- Three switch poles each rest on this cross member with the end of a lower arm, held by one M10 bolt.
- Heights are from the switch's zero line, depths from the wall.
- Arm ends: 148 mm from the wall, 44 mm wide, from height 168 to 224, thread at height 196. They stand at -210, 0 and 210 mm from the centre.
- Side plates: inner faces 301 mm either side of centre, 152 mm deep.
- Room behind: a shaft's underside at height 264, collars up to height 140, and a large spring that swings forward to 105 mm from the wall at height 232. On the inner face of the right side plate (at -301 mm) sits a screw head, 13 mm across and 8 mm high, centred at height 187 and 136 mm from the wall.
- Load: about 1.1 kN sideways per pole at 50 kA peak, and the poles lean against it.
- Indoors, dusty; 2,000 a year.

The poles need a flat front, so the stiffening has to go behind. The beam is a channel: a web 64 mm high with two 25 mm legs turned toward the wall. Against front-to-back bending it has about 22,000 mm⁴, where a flat strip of the same 4 mm sheet has 64 × 4³ / 12 = 340 mm⁴. That matters over a free span of 602 mm.

The legs end 123 mm from the wall, 18 mm clear of the swinging spring. Each 11 mm hole sits at height 196, where a bolt's flange lies on flat sheet clear of the lower bend.

Mild steel S235 is enough, because the sideways force runs along the beam into its ends. It is laser-cut and folded, which needs no tooling at 2,000 a year, then welded between the side plates and powder coated with the frame. At the right end the screw head sits inside the channel, only 1.5 mm behind the web, so the web is welded there on its front alone, where the side plate stands 4 mm proud.

CAD program (CadQuery, mm):

```python
"""Lower beam, lying on its front face: x is minus the height, y runs along the beam from its centre, and z runs from the front face toward the wall."""

import cadquery as cq

CLEAR = {4: 4.5, 5: 5.5, 6: 6.6, 8: 9, 10: 11, 12: 13.5}
PITCH = 210
POLES = (-PITCH, 0, PITCH)
SHEET = 4
INSIDE = 301
LOWER_BEAM_Z = (168, 232)
ARM_BOLT_Z = 196


def folded(x0, x1, leg, y0, y1, t=SHEET, radius=1):
    """Makes a sheet that lies on z = 0, with its edges at x0 and x1 folded up to the height leg; the inner radius is in thicknesses."""
    outside = (
        cq.Workplane("XY", origin=(x0, y0, 0))
        .box(x1 - x0, y1 - y0, leg, centered=False)
        .edges("|Y and <Z")
        .fillet((radius + 1) * t)
    )
    inside = (
        cq.Workplane("XY", origin=(x0 + t, y0, t))
        .box(x1 - x0 - 2 * t, y1 - y0, leg - t, centered=False)
        .edges("|Y and <Z")
        .fillet(radius * t)
    )
    return outside.cut(inside)


beam = folded(-LOWER_BEAM_Z[1], -LOWER_BEAM_Z[0], 25, -INSIDE, INSIDE)
beam = (
    beam.copyWorkplane(cq.Workplane("XY", origin=(0, 0, SHEET)))
    .pushPoints([(-ARM_BOLT_Z, y) for y in POLES])
    .hole(CLEAR[10])
)

result = beam
```
